Between a servo motor's rear shield and its cover, this seal keeps out dust and splashing water. Measured from the motor's axis, the joint is 113.8 mm square with a channel in each corner, whose sides lie 37.9 mm out and whose root radius is about 10 mm. The cover's wall is 3 mm thick; inside it stands a centring ring of 107.2 mm diameter. Screw sinks of 9 mm lie in the shield at 49 and 32 mm, turned by quarters. The four M4 cover screws pass inside the wall, at 31 and 49 mm. The frame reaches about 120 °C, and the joint is opened whenever the encoder is changed. Make 3,000 a year.

At 120 °C ordinary nitrile would harden, so the sheet is HNBR, rated for 150 °C. A flat frame is cut on a steel-rule die, which is cheap at this volume and follows the corner channels without extra cost.

The frame is 3.2 mm wide. That covers the cover's 3 mm wall and still clears the centring ring by 0.1 mm at the middle of each side. It needs no screw holes, since the cover's screws pass inside it.

The sheet is 0.5 mm thick and is squeezed to 0.4. The narrow place is beside the shield's screw sinks, which reach under the frame and leave 1.4 mm of its width bearing on metal. The sinks also open inside the seal, so their screws need seals of their own under their heads. So do the four cover screws, which lead from outside the cover to the space inside the seal.

The model, in build123d:

```python
"""Cover gasket."""

from build123d import *

FRAME = 114
SHOULDER = 38
CHANNEL_R = 10
EDGE_R = 2
GASKET_T = 0.5
COVER_INSET = 0.1  # what the shield's draft takes off the frame
GASKET_WEB = 3.2


def quarters(x, y):
    return [(x, y), (-y, x), (-x, -y), (y, -x)]


def outline(corners):
    """A flat face through corners (x, y) or (x, y, radius)."""
    with BuildSketch() as face:
        with BuildLine():
            Polyline(*[c[:2] for c in corners], close=True)
        make_face()
        for radius in sorted({c[2] for c in corners if len(c) > 2}):
            spots = [Vector(c[:2]) for c in corners if c[2:] == (radius,)]
            fillet([v for v in face.vertices() if any((Vector(v) - s).length < 1e-6 for s in spots)], radius)
    flat = face.face()
    return flat if flat.normal_at().Z > 0 else -flat


def frame_corners(inset=0.0):
    """The outline of shield and cover: a square with a channel for the mounting bolts in each corner."""
    flat, step = FRAME / 2 - inset, SHOULDER - inset
    return [(*quarters(x, y)[k], r) for k in range(4) for x, y, r in ((flat, step, EDGE_R), (step, step, CHANNEL_R + inset), (step, flat, EDGE_R))]


with BuildPart() as gasket:
    extrude(outline(frame_corners(COVER_INSET)), GASKET_T)
    extrude(outline(frame_corners(COVER_INSET + GASKET_WEB)), GASKET_T, mode=Mode.SUBTRACT)

result = gasket.part
```
